This piece closes a valve servo's gear end and bolts it to the valve. Datum: end face z 0, centre of the 40.5 x 20 mm case, x lengthwise.

- Valve: M3 socket screws along y at x ±16.5, z 3.3, heads sunk in the face at y −10; an 11 mm collar at x 9.4 enters 1.3 mm.
- Output, x 9.4: bearing 10 x 2.5, top at z 10.3; 6 x 0.8 O-ring below it; 8.6 mm coupling up to z 6.
- Gear pins 2 m6: x −10.4 from z 5.6, x −1.4 from z 5.8.
- Gears: 5.1 mm pinion at x −10.4, 14.5 mm wheel at x −1.4, both above z 10.4.
- A 2 mm stop pin circles the output at radius 5.8 above z 10.8; halt it 105° either side of +x, against 520 N.
- Case, sealed at z 13: pegs 1.97 x 2.8 at (3.5, ±7.6); M2 screws at (±17.6, ±7.4) down to z 10.

Hot, wet, light. 1,500 yearly.

Screws, bearing and pins all load this piece in the heat, so it is aluminium 6061-T6, which does not creep there as plastic would. Milling lets the pocket, bearing seat, pin seats and peg holes be cut in one setting, which keeps the gear centres true.

The pocket floor lies at z 10.3, and its 14.9 mm width clears the wheel by 0.2. Two lugs left standing in the pocket stop the pin, though 520 N may mark them. Each pin seat is reamed to 2 mm over a 1.7 mm pilot, and the step sets the pin's depth. A 0.4 mm lip under the gland keeps the O-ring in when the shaft goes through.

Two wells down to z 2 save 2.8 g and leave a 4.4 mm rib round the pins. The M3 holes are 3.4 mm, so the collar does the centring. Their 5.8 mm counterbores leave only 0.4 mm to the end face, as thin as the lip. The M2 holes end 2.4 mm above them.

The part in CadQuery (millimetres):

```python
"""Block. Milled gear cover and mounting block; z = 0 is its end face."""

import math
import cadquery as cq

CASE_W = 20
BLOCK_L, BLOCK_H, BLOCK_R, BLOCK_EDGE = 40, 13, 0.4, 0.25
LEAD_IN = 0.3
PEG_X = 3.5
PEG_Y = 7.6
PEG_HOLE_DEPTH, SMALL_LEAD_IN = 3.8, 0.2
PEGS = [(PEG_X, -PEG_Y), (PEG_X, PEG_Y)]
SCREW_X, SCREW_Y = 17.6, 7.4
SCREW_D = 2
SCREW_TAP_DRILL, SCREW_THREAD_DEPTH, SCREW_HOLE_DEPTH = 1.6, 3.7, 4.4
CORNERS = [(sx * SCREW_X, sy * SCREW_Y) for sx, sy in ((-1, -1), (1, -1), (1, 1), (-1, 1))]
MOUNT_X, MOUNT_Z, MOUNT_BORE_D = 16.5, 3.3, 5.8
MOUNT_D, MOUNT_BORE_DEPTH = 3.4, 6
MOTOR_PINION, WHEEL_1 = (0.3, 9), (0.3, 47)  # module, teeth
PINION_2, WHEEL_3 = (0.4, 10), (0.4, 35)
PINION_3, OUTPUT_WHEEL = (0.4, 14), (0.4, 40)


def centres(pinion, wheel):
    module, teeth = pinion
    return module * (teeth + wheel[1]) / 2


OUTPUT_X = 9.4
CENTRE_X = OUTPUT_X - centres(PINION_3, OUTPUT_WHEEL)  # pin of gears 1 and 3
HAT_X = CENTRE_X - centres(PINION_2, WHEEL_3)  # pin of gear 2
MOTOR_X = CENTRE_X - centres(MOTOR_PINION, WHEEL_1)
FLOOR_Z = 10.3
PIN_D = 2
CENTRE_PIN_DEPTH, HAT_PIN_DEPTH = 4.5, 4.7  # each seat leaves room under the case for the standard's longest pin
PIN_PILOT_D, PIN_HOLE_DEPTH = 1.7, 5.7  # each pin stops with its end on the step from the reamed seat to the pilot hole
PIN_SEATS = [(HAT_X, HAT_PIN_DEPTH), (CENTRE_X, CENTRE_PIN_DEPTH)]
BEARING_T = 2.5
BEARING_SEAT_D = 9.99
OUTER_BEARING_Z = FLOOR_Z - BEARING_T
GLAND_D = 7.3
GLAND_L = 1
GLAND_LIP_D, GLAND_LIP_T = 6.3, 0.4  # it keeps the O-ring in as the shaft goes through
OUTPUT_RECESS_D, RECESS_Z = 9, OUTER_BEARING_Z - GLAND_L - GLAND_LIP_T
PILOT_D, PILOT_DEPTH = 11, 1.5  # H8: it centres the output on the collar round the valve's spindle
STOP_ANGLE = 105
STOP_PIN_D = 2
STOP_PIN_R = 5.8
STOP_X = OUTPUT_X + STOP_PIN_R * math.cos(math.radians(STOP_ANGLE)) - STOP_PIN_D / 2
POCKET_W, POCKET_R, LUG_Y = 14.9, 1.25, 4.8  # the block's gear pocket and its two stops
WELL_X, WELL_Y, WELL_L, WELL_W, WELL_Z = -5.8, 4.7, 13.4, 5, 2  # two wells lighten the block beside the pins' rib

FLOOR = cq.Workplane("XY", origin=(0, 0, FLOOR_Z))
TOP = cq.Workplane("XY", origin=(0, 0, BLOCK_H))


def pocket():
    """The block's pocket for gears 2 and 3 and for the stop pin's sweep, which ends at two lugs."""
    depth = BLOCK_H - FLOOR_Z
    stop_y = math.sqrt((POCKET_W / 2) ** 2 - (OUTPUT_X - STOP_X) ** 2)
    sweep = (
        cq.Workplane("XY", origin=(0, 0, FLOOR_Z))
        .moveTo(STOP_X, -stop_y)
        .threePointArc((OUTPUT_X + POCKET_W / 2, 0), (STOP_X, stop_y))
        .close()
        .extrude(depth)
        .edges("|Z")
        .fillet(POCKET_R)
    )
    passage = (
        cq.Workplane("XY", origin=((CENTRE_X + OUTPUT_X) / 2, 0, FLOOR_Z))
        .rect(OUTPUT_X - CENTRE_X, 2 * LUG_Y)
        .extrude(depth)
    )
    gears = (
        cq.Workplane("XY", origin=((CENTRE_X + MOTOR_X) / 2, 0, FLOOR_Z))
        .slot2D(CENTRE_X - MOTOR_X + POCKET_W, POCKET_W)
        .extrude(depth)
    )
    return sweep.union(passage).union(gears)


def rim(part, z, radius):
    """The round edges of a part that lie at one height and have one radius."""
    return part.edges("%CIRCLE").filter(
        lambda e: abs(e.Center().z - z) < 0.001 and abs(e.radius() - radius) < 0.001
    )


block = (
    cq.Workplane("XY")
    .box(BLOCK_L, CASE_W, BLOCK_H, centered=(True, True, False))
    .edges("|Z")
    .fillet(BLOCK_R)
    .faces(">Z")
    .edges()
    .chamfer(BLOCK_EDGE)
    .cut(pocket())  # gear pocket
)
block = (
    block.copyWorkplane(FLOOR)
    # wells
    .pushPoints([(WELL_X, -WELL_Y), (WELL_X, WELL_Y)])
    .slot2D(WELL_L, WELL_W)
    .cutBlind(WELL_Z - FLOOR_Z)
    # bearing seat and O-ring gland
    .pushPoints([(OUTPUT_X, 0)])
    .cboreHole(GLAND_D, BEARING_SEAT_D, BEARING_T, BEARING_T + GLAND_L)
    .pushPoints([(OUTPUT_X, 0)])
    .hole(GLAND_LIP_D, FLOOR_Z)
)
block = (  # recess round the coupling, and the pilot bore
    block.copyWorkplane(cq.Workplane("XY"))
    .pushPoints([(OUTPUT_X, 0)])
    .circle(OUTPUT_RECESS_D / 2)
    .cutBlind(RECESS_Z)
    .pushPoints([(OUTPUT_X, 0)])
    .circle(PILOT_D / 2)
    .cutBlind(PILOT_DEPTH)
)
for x, depth in PIN_SEATS:  # pin seats
    block = (
        block.copyWorkplane(FLOOR)
        .pushPoints([(x, 0)])
        .hole(PIN_D, depth)
        .pushPoints([(x, 0)])
        .hole(PIN_PILOT_D, PIN_HOLE_DEPTH)
    )
block = block.copyWorkplane(TOP).pushPoints(PEGS).hole(PIN_D, PEG_HOLE_DEPTH)  # dowel holes
block = rim(block, FLOOR_Z, BEARING_SEAT_D / 2).add(rim(block, 0, PILOT_D / 2)).chamfer(LEAD_IN)
block = rim(block, FLOOR_Z, PIN_D / 2).add(rim(block, BLOCK_H, PIN_D / 2)).chamfer(SMALL_LEAD_IN)
block = (  # tapped M2
    block.copyWorkplane(TOP)
    .pushPoints(CORNERS)
    .hole(SCREW_D, SCREW_THREAD_DEPTH)
    .pushPoints(CORNERS)
    .hole(SCREW_TAP_DRILL, SCREW_HOLE_DEPTH)
)
block = (
    block.copyWorkplane(cq.Workplane("XZ", origin=(0, -CASE_W / 2, 0)))
    .pushPoints([(-MOUNT_X, MOUNT_Z), (MOUNT_X, MOUNT_Z)])
    .cboreHole(MOUNT_D, MOUNT_BORE_D, MOUNT_BORE_DEPTH)
)

result = block
```
